Wires in a stator slot must be kept out of the air gap and away from the iron at the slot's mouth. Radii are from the motor's axis.
- The mouth is 2 mm wide; the slot proper begins at radius 21.25 mm.
- The slot's flanks carry 0.5 mm insulation. Between its faces there is 2.2 mm at radius 21.25 and 7.4 mm at 36.
- That insulation is 103.35 mm long, 2.5 mm past the steel at each end.
- Wire: 1.12 mm, 600 V link, up to 155 °C; resin fills the slot afterwards.
- As little winding room as possible may be lost.
- The piece slides in lengthwise with the coil. 360,000 a year.

A flat strip would only butt against the flank insulation and leave a seam at each edge. I make a cap instead: a web 0.6 mm thick across the mouth, with two 0.5 mm legs that lap the insulation by 3.5 mm from the web's outer face. A wire would have to creep round the whole lap to reach iron.

The legs follow the flanks, so the cap widens outward from 2.2 to 3.4 mm. The narrowing slot therefore stops it from moving into the air gap. Between the legs the room stays open to the wires.

The section is constant, so it is extruded in PPSU, which withstands 155 °C, and cut to 103.35 mm, the same length as the insulation.

The part in CadQuery (millimetres):

```python
"""Slot wedge."""

import math
import cadquery as cq

SHEET = 0.35
SHEETS = 281
ACTIVE_L = SHEETS * SHEET
SLOTS = 18
SLOT_PITCH = 360 / SLOTS
TOOTH_W = 4.2
SLOT_TOP = 21.25
LINER_T, LINER_OVER, WEDGE_T, WEDGE_LAP = 0.5, 2.5, 0.6, 3.5  # the wedge is a cap whose legs lap the liner


def tan(degrees):
    return math.tan(math.radians(degrees))


def slot_half_width(radius, inset=0):
    """Between teeth with parallel sides."""
    return radius * tan(SLOT_PITCH / 2) - (TOOTH_W / 2 + inset) / math.cos(math.radians(SLOT_PITCH / 2))


def across_slot(*places):
    """The corners of a section that is symmetric in its slot; places: (radius, inset from the tooth)."""
    return [(r, -slot_half_width(r, inset)) for r, inset in places] + [(r, slot_half_width(r, inset)) for r, inset in places[::-1]]


WEDGE_CORNERS = across_slot((SLOT_TOP, LINER_T), (SLOT_TOP + WEDGE_LAP, LINER_T), (SLOT_TOP + WEDGE_LAP, 2 * LINER_T), (SLOT_TOP + WEDGE_T, 2 * LINER_T))

result = cq.Workplane("XY").polyline(WEDGE_CORNERS).close().extrude(ACTIVE_L / 2 + LINER_OVER, both=True)
```
